Design the front piece that guides a mower onto its charging dock. Measure from the lawn under the rear axle's middle: x right, y forward, z up, in mm.

The dock's two sprung fingers, 30 wide and 9 high, come in at x = ±100.5, up to 25 off sideways, and press down on contact plates. Each plate is 40 × 23 × 0.8, centred at y = 477.5 with its underside at z = 121, and has two M3 holes 28 apart at y = 470.

The piece rides on the bumper, and fills a window between it and the fixed shell above. The skin there lies near y = 513 in the middle and 496 at the ends. The window is 308 wide, from z = 92.6 to 148 at its ends and 111.6 to 144 in the middle. A bumper shelf at z = 112 takes 3.5 mm screws from above at x = −36, 0 and 36, y = 499.

The bumper gives way rearward. Four chassis ribs at x = ±82 and ±92, above z = 127, end at y = 464.1 and must stop this piece after nearly 10. Outdoors; 50,000 a year.

Two funnels do the guiding. Each mouth is about 92 mm wide at the skin, which leaves a 30 mm finger about 30 mm of error either way, more than the 25 asked. It narrows to a slot 53 mm wide and about 13.5 high, with 12 mm of straight run at its end.

The funnel's back wall is 3 mm thick, and its rear face lies at y = 474. It meets the chassis ribs after 474 − 464.1 = 9.9 mm, so the piece itself ends the bumper's travel. Polypropylene takes such knocks without cracking.

Each contact plate passes through a slit in the back wall and is screwed to two tongues behind it, 10 mm wide and 3 thick. Screws and nuts thus stay out of the finger's way. The plate's front edge, at y = 489, lies where a finger arrives that rides up the floor. If the floor sloped right up to it and ended at z = 119.6 to 120.3, the edge would stand free by 0.7 to 1.4 mm, and a finger straight off that slope, about 47° in the middle, could strike it almost square. So the floor rises to z = 120.7 to 120.8, and runs almost level for the last 3 mm before the edge. Any higher, and the mould's draft would lift it into the plate farther back. Of the dock's designer we ask fingers with noses rounded to 3 mm or more. Such a nose meets the 1.1 mm that is left at 51° or less, and climbs it. The level run steepens the slope to about 52° in the middle, which a rounded nose still climbs.

A tongue 88 mm wide lies on the bumper's shelf for the three screws. The piece is injection moulded and drawn forward, the way the funnels open, with slides only for the upright holes.

The model, in FreeCAD:

```python
"""Fascia."""

import math
import FreeCAD as App
import Part
from FreeCAD import Vector

WALL = 3
SKIN = 3.5
SKIRT_Z = 68
# stations from the rear corner to the nose: hem, shoulder, both crests and top opening
FLANK = [
    ((210, -126), (209, -110, 172.4), (192.6, -126.5, 172.4), (152, -117, 205), (126, -80, 229)),
    ((210.4, -102), (209, -96, 191), (192.6, -115, 201), (161, -112, 213), (133, -73, 234)),
    ((210.8, -80), (209, -77, 209), (192.6, -98, 230), (171, -98, 231), (142, -60, 242)),
    ((211.2, -54), (209, -52, 224), (192.6, -70, 256), (175, -70, 257.5), (150, -42, 250)),
    ((211.6, -26), (209, -25, 232.5), (192.6, -35, 271.5), (175.7, -35, 273.5), (155, -20, 255)),
    ((212, 5), (209, 5, 235), (192.6, 5, 275.5), (175.7, 5, 278), (156.5, 10, 256.5)),
    ((213, 52), (209, 50, 227), (192.6, 55, 268), (175.7, 55, 270), (157, 55, 251)),
    ((214, 112), (208, 108, 198), (190, 115, 243), (175, 115, 246), (157, 115, 238)),
    ((200.5, 200), (196, 195, 176), (185, 195, 209), (173, 195, 220), (157, 195, 230)),
    ((199, 285), (195, 285, 171), (184, 285, 200), (172, 285, 216), (157, 285, 228)),
    ((198, 385), (194, 383, 167), (183, 372, 196), (171, 361, 213), (156.5, 350, 227)),
    ((185, 463), (181.5, 460, 162), (171, 441, 190), (161, 420, 209), (149, 398, 223)),
    ((143, 502), (141, 498.5, 158), (135, 478, 186), (128, 455, 205), (120, 429, 219)),
    ((75, 513.5), (74, 510, 156.5), (73, 490, 184), (72, 467, 203), (70, 440.5, 217.5)),
    ((0, 515.5), (0, 512, 156), (0, 492, 184), (0, 469, 203), (0, 442, 217))]
FASCIA = [(153.5, 147, 14), (153.5, 93, 14), (100, 93, 30), (60, 112, 20)]
FASCIA_TOP = (70, 143, 200)
FUNNEL_MOUTH = [(48, 138, 3), (150.5, 142, 9), (150.5, 96.5, 9), (102, 96.5, 20), (48, 119, 3)]
FUNNEL_SILL, SILL_Y = [(71.6, 134.4, 3), (133.2, 136.3, 5), (133.2, 120.8, 5), (100, 120.65, 60), (71.6, 120.8, 3)], 492  # from here the floor runs almost level to the contact's front edge
FUNNEL_THROAT = [(74, 134, 3), (127, 134.5, 4), (127, 120.85, 4), (100, 120.7, 60), (74, 120.85, 3)]
FUNNEL_Y, FUNNEL_END, MOUTH_AT, MOUTH_SLANT = 489, 477, (100, 511), 12
CONTACT, CONTACT_X, CONTACT_Y, CONTACT_Z, CONTACT_HOLES = (40, 23, 0.8), 100.5, 477.5, 121, [(-14, -7.5), (14, -7.5)]
CONTACT_SCREWS = [(s * CONTACT_X + u, CONTACT_Y + v) for s in (-1, 1) for u, v in CONTACT_HOLES]
FASCIA_SCREWS, SHELF_Z = [(x, 499) for x in (-36, 0, 36)], 112
UP = Vector(0, 0, 1)


def outline(corners, y, more=0.0):
    """A wire across the mower at y, through clockwise corners (x, z, radius), moved outward by more."""
    points = [Vector(c[0], y, c[1]) for c in corners]
    bends = []
    for k, p in enumerate(points):
        d1 = (p - points[k - 1]).normalize()
        d2 = (points[(k + 1) % len(points)] - p).normalize()
        n1, n2 = Vector(-d1.z, 0, d1.x), Vector(-d2.z, 0, d2.x)
        p = p + (n1 + n2) * (more / (1 + n1.dot(n2)))
        radius = corners[k][2]
        if not radius:
            bends.append((p, None, p))
            continue
        side = 1 if n1.dot(d2) > 0 else -1  # 1 at a hollow corner
        radius -= side * more
        reach = radius * abs(n1.dot(d2)) / (1 + d1.dot(d2))
        start, end = p - d1 * reach, p + d2 * reach
        centre = start + n1 * (side * radius)
        bends.append((start, centre + (p - centre).normalize() * radius, end))
    edges = []
    for k, (start, middle, end) in enumerate(bends):
        if middle is not None:
            edges.append(Part.Arc(start, middle, end).toShape())
        edges.append(Part.LineSegment(end, bends[(k + 1) % len(bends)][0]).toShape())
    return Part.Wire(edges)


def oblong(x0, x1, z0, z1, r=0):
    return [(x0, z0, r), (x0, z1, r), (x1, z1, r), (x1, z0, r)]


def both_sides(half):
    return [*half, *[(-c[0], *c[1:]) for c in reversed(half)]]


def pair(shape):
    return [shape, shape.mirror(Vector(0, 0, 0), Vector(1, 0, 0))]


def flare(first, second):
    return Part.makeLoft([first, second], True, True)


def drafted(corners, y0, y1, draft, more=0.0):
    """A prism from y0 to y1; it narrows by the draft."""
    narrowing = abs(y1 - y0) * math.tan(math.radians(draft))
    return flare(outline(corners, y0, more), outline(corners, y1, more - narrowing))


def holes(points, d, z0, z1):
    """Upright cylinders to cut from the part."""
    return [Part.makeCylinder(d / 2, z1 - z0, Vector(x, y, z0)) for x, y in points]


FINE = 3  # points of a rail from one station to the next
STEPS = [(math.dist(a[4], b[4]) + math.dist(a[3], b[3])) / 2 for a, b in zip(FLANK, FLANK[1:])]


def rail(rows):
    """Points on a curve that passes through the given ones and never overshoots. It ends level at the nose."""
    rates = [[(v - u) / h for u, v in zip(a, b)] for a, b, h in zip(rows, rows[1:], STEPS)]
    slopes = [rates[0],
              *[[2 * p * q / (p + q) if p * q > 0 else 0 for p, q in zip(a, b)] for a, b in zip(rates, rates[1:])],
              [rates[-1][0], 0, 0]]
    out = []
    for k, h in enumerate(STEPS):
        for t in (i / FINE for i in range(FINE)):
            out.append(Vector(*[(1 + 2 * t) * (1 - t) ** 2 * a + t * (1 - t) ** 2 * h * p + t * t * (3 - 2 * t) * b + t * t * (t - 1) * h * q
                                for a, b, p, q in zip(rows[k], rows[k + 1], slopes[k], slopes[k + 1])]))
    return [*out, Vector(*rows[-1])]


def heading(line, k):
    return Vector(-1, 0, 0) if line[k].x == 0 else line[min(k + 1, len(line) - 1)] - line[max(k - 1, 0)]


def normals(line, low, high):
    """The outward normals, along line, of the band between the rails low and high."""
    return [heading(line, k).cross(b - a).normalize() for k, (a, b) in enumerate(zip(low, high))]


def sunk(rails, depth):
    """The hem and shoulder of the surface that lies depth under this one, mitred at the shoulder."""
    out = []
    for j, line in enumerate(rails[:2]):
        below = normals(line, rails[0], rails[1])
        above = normals(line, rails[j], rails[j + 1])
        out.append([p - (m + n) * (depth / (1 + m.dot(n))) for p, m, n in zip(line, below, above)])
    out[0] = [Vector(p.x, p.y, SKIRT_Z - depth) for p in out[0]]
    return out


def curve(line):
    """The last three stations' stretch of the curve through the rail."""
    knots = [0.0]
    for h in STEPS:
        start = knots[-1]
        knots += [start + h * (i + 1) / FINE for i in range(FINE)]
    spline = Part.BSplineCurve()
    spline.interpolate(Points=line, Parameters=knots)
    return spline.toShape(knots[-1 - 3 * FINE], knots[-1])


def body(depth=0):
    """The front of the mower's body, from hem to shoulder, as one solid, depth under its skin."""
    rails = [rail([(*s[j], SKIRT_Z)[:3] for s in FLANK]) for j in range(3)]
    low, high = sunk(rails, depth)
    half = Part.makeRuledSurface(curve(low), curve(high)).extrude(Vector(0, -100, 0))
    faces = [f for f in half.Faces if f.CenterOfMass.x > 1]  # all but the one in the middle plane
    shell = Part.makeCompound([f for face in faces for f in pair(face)])
    shell.sewShape()
    return Part.Solid(shell.Shells[0])


def fascia_room(y=470, more=0.0):
    return Part.Face(outline(both_sides([FASCIA_TOP, *FASCIA]), y, more)).extrude(Vector(0, 150, 0))


def tab(x, width, y0, y1, z0, z1):
    """A level tongue on a piece that leaves its mould along y; it thins from y0 to y1."""
    return drafted(oblong(x - width / 2, x + width / 2, z0, z1), y0, y1, 0.55)


def funnel(more):
    """The right charging funnel. Its mouth slants with the nose."""
    (x, y), slant = MOUTH_AT, math.radians(MOUTH_SLANT)
    back = 0.7 * more
    mouth = outline([(x + (u - x) / math.cos(slant), *rest) for u, *rest in FUNNEL_MOUTH], y - back, more)
    mouth = mouth.rotated(Vector(x, y, 0), UP, -MOUTH_SLANT)
    sill = outline(FUNNEL_SILL, SILL_Y - back, more)
    throat = outline(FUNNEL_THROAT, FUNNEL_Y - back, more)
    end = drafted(FUNNEL_THROAT, FUNNEL_Y - back, FUNNEL_END - more, 0.5, more)  # little draft, so that the floor stays under the contact
    return flare(mouth, sill).fuse([flare(sill, throat), end])


under_skin = body(WALL / 2)
fascia = fascia_room().common(body()).cut(body(SKIN))
fascia = fascia.fuse(pair(funnel(WALL).common(under_skin).common(fascia_room(460, -0.2))))
fascia = fascia.cut(pair(funnel(0)))
# each contact lies close over its funnel's floor, and is screwed to two tongues behind a slot
fascia = fascia.cut(pair(tab(CONTACT_X, CONTACT[0] + 0.6, FUNNEL_END + 1, FUNNEL_END - 5, CONTACT_Z - 0.05, CONTACT_Z + 1.7)))
fascia = fascia.fuse([tab(x, 10, FUNNEL_END - 2, y - 4.5, CONTACT_Z - 3, CONTACT_Z) for x, y in CONTACT_SCREWS])
fascia = fascia.cut(holes(CONTACT_SCREWS, 3.3, CONTACT_Z - 4, CONTACT_Z + 1))
fascia = fascia.fuse(tab(0, 88, 513, 493, SHELF_Z - 0.04, SHELF_Z + 3.3).common(under_skin))
fascia = fascia.cut(holes(FASCIA_SCREWS, 3.9, SHELF_Z - 2, SHELF_Z + 5))
fascia = fascia.fuse(tab(0, 102, 513, 503, FASCIA_TOP[1] - 2.7, FASCIA_TOP[1] - 0.1).common(under_skin))  # narrows the step to the shell between the funnels

result = fascia.removeSplitter()
Part.show(result)
```
